This part turns with the key and pulls a cabinet door against its foam seal. Seen from the front of the door, it closes clockwise. From the lock's axis, the body's flange begins 22 mm to the side, and its rear face is level with the front of this part when locked; the foam must be squeezed 1.5 mm on the way and pushes back with about 65 N. In the open position, a quarter turn away, everything must stay within 22 mm on that side. The spindle ends in a 6.3 mm square, 2.8 long, tapped M4. A fixed lug, 50 degrees wide, from 7 to 8.8 mm radius and centred a quarter turn from the locked direction on the side that leads when closing, reaches 2.3 mm in from the front and must limit the turn to 90 degrees. The key may bring 3 N m. 6,000 a year, indoors.

A flat arm would hit the flange edge-on, because the foam holds the door 1.5 mm out until it is squeezed. So the arm needs a ramp on its leading side. I blank the cam from 3 mm S355, bend the ramp and zinc plate it.

The arm is 13 mm wide and reaches 31 mm from the axis, 9 mm past the flange's edge. Its wing is 15 mm wide and leans back 10 degrees over 12 mm, which gives 2.1 mm of lead, more than the 1.5 needed. Opened, the wing ends 18.6 mm to the side, inside the 22.

The hub has a 6.4 mm square hole. Beyond 6.8 mm radius a 140 degree sector is cut away; with the 50 degree lug in it, 90 remain for the turn. At the square's corners 2.3 mm of steel is left. Under 65 N at its end the arm sees about 65 MPa where it leaves the hub and about 120 beside the square hole, a third of the steel's yield.

CAD program (FreeCAD, mm):

```python
"""Cam."""

import math

import FreeCAD as App
import Part
from FreeCAD import Vector

LOCK_D = 19
DRIVE = 6.3
CAM_T = 3
CAM_L, CAM_W, CAM_WING, CAM_LEAD, LUG_R, LUG_ARC, LOCK_TURN = 31, 13, (15, 12), 10, 7, 50, 90


def folded(start, knee, lead, length, thickness, radius):
    """Section of a bent sheet about its middle line."""
    lead = math.radians(lead)
    setback = (radius + thickness / 2) * math.tan(lead / 2)
    centre = knee - Vector(0, setback, radius + thickness / 2)
    tip = knee + Vector(0, length * math.cos(lead), -length * math.sin(lead))
    across = Vector(0, math.sin(lead), math.cos(lead)) * (thickness / 2)
    up = Vector(0, 0, thickness / 2)

    def bend(r, angle):
        return centre + Vector(0, r * math.sin(angle), r * math.cos(angle))

    outer = [bend(radius + thickness, a) for a in (0, lead / 2, lead)]
    inner = [bend(radius, a) for a in (lead, lead / 2, 0)]
    edges = [
        Part.LineSegment(start + up, outer[0]),
        Part.Arc(*outer),
        Part.LineSegment(outer[2], tip + across),
        Part.LineSegment(tip + across, tip - across),
        Part.LineSegment(tip - across, inner[0]),
        Part.Arc(*inner),
        Part.LineSegment(inner[2], start - up),
        Part.LineSegment(start - up, start + up),
    ]
    return Part.Face(Part.Wire([e.toShape() for e in edges])), tip


def sector(inner, outer, start, arc):
    base, up = Vector(0, 0, -CAM_T), Vector(0, 0, 1)
    ring = Part.makeCylinder(outer, CAM_T, base, up, arc).cut(Part.makeCylinder(inner, CAM_T, base))
    return ring.rotated(Vector(0, 0, 0), up, start)


half = LOCK_D / 2
outline = [(half, -half), (half, half), (3 - half, half), (-half - 2, CAM_W - half), (-CAM_L, CAM_W - half), (-CAM_L, -half)]
points = [Vector(x, y, -CAM_T) for x, y in outline]
cam = Part.Face(Part.makePolygon(points + points[:1])).extrude(Vector(0, 0, CAM_T))
corners = [e for e in cam.Edges
           if e.BoundBox.ZLength > CAM_T / 2 and (e.CenterOfMass.x > 0 or e.CenterOfMass.y < 0)]
cam = cam.makeFillet(5, corners)

# a wing on the leading side ramps under the body's flange
knee = Vector(-CAM_L, CAM_W - half + CAM_T, -CAM_T / 2)
section, tip = folded(Vector(-CAM_L, 0, -CAM_T / 2), knee, CAM_LEAD, CAM_WING[1], CAM_T, CAM_T)
cam = cam.fuse(section.extrude(Vector(CAM_WING[0], 0, 0))).removeSplitter()
cam = cam.makeFillet(3, [e for e in cam.Edges if abs(e.CenterOfMass.y - tip.y) < 0.01])

side = DRIVE + 0.1
drive = Part.makeBox(side, side, CAM_T, Vector(-side / 2, -side / 2, -CAM_T))
lug = sector(LUG_R - 0.2, LOCK_D, 90 - LOCK_TURN - LUG_ARC / 2, LOCK_TURN + LUG_ARC)
cam = cam.cut(drive).cut(lug).removeSplitter()

result = cam
Part.show(result)
```
